We need a bearing housing for a short spindle that swings an arm to and fro. Put z = 0 on the front face of its carrier plate, with z forward along the spindle.

The plate is 12 mm thick, with a 36 mm bore and four M4 threads on a 47 mm circle. The spindle is 12 mm thick and runs in two 6001 bearings (12 x 28 x 8). Its collar meets the front bearing at z = 24, and a pulley hub meets the rear one at z = -12.

The arm's rollers pull sideways at z = 41.5, with 64 N in normal work and 132 N at most. The pulley's belt pulls sideways at z = -29.5, with about 400 N at most. The arm covers 307 degrees at up to 1,500 degrees a second. Copper dust is about, so the bearings are sealed. Plan for 120 a year.

Arm and belt both pull outside the bearings, so I set these as far apart as collar and hub allow: flush with the two ends, 28 mm between their middles. The rear one then carries most: 400 x 49.5 / 28 = 707 N from the belt and 132 x 21.5 / 28 = 101 N from the arm, which a 6001 bears easily.

The housing is turned from aluminium bar. A 36 mm body fills the plate's bore and centres the spindle; a 56 mm flange, 8 mm thick, seats on the plate. The flange is just wide enough for M4 heads on the 47 mm circle, which also clear the body in front.

Each bearing seat is 8 mm deep and 27.98 mm wide for a light press, with a chamfer at its mouth. The bore between them is 24 mm, which leaves 2 mm shoulders for the outer rings. The wall round the bearings is 4 mm.

The part in CadQuery (millimetres):

```python
"""Spindle housing."""

import cadquery as cq

CLEARANCE = {3: 3.4, 4: 4.5, 5: 5.5, 6: 6.6, 8: 9}  # ISO 273, medium


def turned(corners):
    """Revolves the corners (diameter, z) about the z axis."""
    section = cq.Workplane("XZ").polyline([(d / 2, z) for d, z in corners]).close()
    return section.revolve(360, (0, 0), (0, 1))


BEARING_WIDTH = 8
SEAT_6001 = 27.98
HEAD_Y = (40, 52)
HEAD_T = HEAD_Y[1] - HEAD_Y[0]
SPINDLE_FRONT = 24
HOUSING_D = 36
BOLT_SIZE = 4
BOLT_GRIP = 8
BOLT_CIRCLE = 47

front, back, d, seat = SPINDLE_FRONT, -HEAD_T, HOUSING_D - 0.04, SEAT_6001
housing = turned([
    (0, back), (d - 1, back), (d, back + 0.5), (d, 0), (56, 0),
    (56, BOLT_GRIP), (d, BOLT_GRIP), (d, front - 0.5), (d - 1, front), (0, front),
])
bearing_bore = turned([
    (0, back), (29, back), (seat, back + 0.5), (seat, back + BEARING_WIDTH), (24, back + BEARING_WIDTH),
    (24, front - BEARING_WIDTH), (seat, front - BEARING_WIDTH), (seat, front - 0.5), (29, front), (0, front),
])
bolt_holes = (
    cq.Workplane("XY")
    .polarArray(BOLT_CIRCLE / 2, 45, 360, 4)
    .circle(CLEARANCE[BOLT_SIZE] / 2)
    .extrude(BOLT_GRIP)
)

result = housing.cut(bearing_bore).cut(bolt_holes)
```
